Inside this tube an air piston with ring magnets runs 150 mm; outside it a slider with matching magnets follows. The force passes through the wall, so whatever stands between the magnets counts.

Measured from either end:
- The ends rest on flat flanges 199 mm apart.
- A snap ring, 1 thick with an 11.5 inside diameter, sits with its outer face at 1.4. It pulls the tube onto the flange with 500 N.
- An O-ring 10.6 across when fitted enters the end and seals a 10 mm bore at 4.5 to 6.5.

The piston runs on rings of 9.9 and has a rubber seal 10.4 across, which also enters from the end. The slider's plastic bearings have a 12.2 bore and press sideways with up to 45 N. Speed is up to 500 mm/s, greased, at -10 to 60 °C. Test pressure is 1.05 MPa. 3,000 a year.

A magnetic tube would short-circuit the magnets, so I use drawn stainless 304, 12 outside and 10 inside, sawn to length with only its ends turned. Its polished surface is the running surface for the seal and bearings. The 1 mm wall keeps the magnets close.

Each mouth is a cone that opens from 10 to 11 over 1.4 mm, about 20° a side. Both rubber rings, at 10.4 and 10.6, therefore meet a slope instead of an edge.

The snap ring's groove starts 1.4 from the end, is 1.1 wide and goes down to 11.5. Its shoulder has π/4 x (12² - 11.5²) = 9.2 mm², so 500 N presses on it with just under 60 MPa, the snap ring's gap taken off. The groove begins where the cone ends, which leaves a 0.75 wall there. The O-ring keeps the air away from it, and the full 1 mm wall sees 1.05 x 5 / 1 = 5.3 MPa in test. Pressure does not decide the wall.

The part in CadQuery (millimetres):

```python
"""Cylinder tube."""

import cadquery as cq

BORE, TUBE_D, STROKE = 10, 12, 150
END_GAP = 1.5  # slider to end block at either end of the nominal stroke
SMALL_LEAD_IN = 0.2
BLOCK_L = 17.5
RECESS_FLOOR = 12
FLANGE_T = 1.5
TUBE_SEAT = RECESS_FLOOR + FLANGE_T
SLIDER_L = 38
LENGTH = STROKE + SLIDER_L + 2 * (END_GAP + BLOCK_L)
TUBE_L = LENGTH - 2 * TUBE_SEAT
TUBE_MOUTH_D, TUBE_MOUTH_L = 11, 1.4  # a 20 degree cone that opens wider than the seal (10.4) and the fitted gasket (10.6)
STOP_Z, STOP_GROOVE_W, STOP_GROOVE_D = 1.4, 1.1, 11.5


def lathe(*points):
    """A half section of (diameter, z) points, revolved about Z."""
    section = cq.Workplane("XZ").polyline([(d / 2, z) for d, z in points]).close()
    return section.revolve(360, (0, 0, 0), (0, 1, 0))


def flat_ring(outer, inner, thickness):
    return cq.Workplane("XY").circle(outer / 2).circle(inner / 2).extrude(thickness)


end = [(BORE, TUBE_MOUTH_L), (TUBE_MOUTH_D, 0), (TUBE_D - 2 * SMALL_LEAD_IN, 0), (TUBE_D, SMALL_LEAD_IN)]
tube = lathe(*end, *[(d, TUBE_L - z) for d, z in reversed(end)])

groove = flat_ring(TUBE_D + 1, STOP_GROOVE_D, STOP_GROOVE_W)
for z in (STOP_Z, TUBE_L - STOP_Z - STOP_GROOVE_W):
    tube = tube.cut(groove.translate((0, 0, z)))

result = tube
```
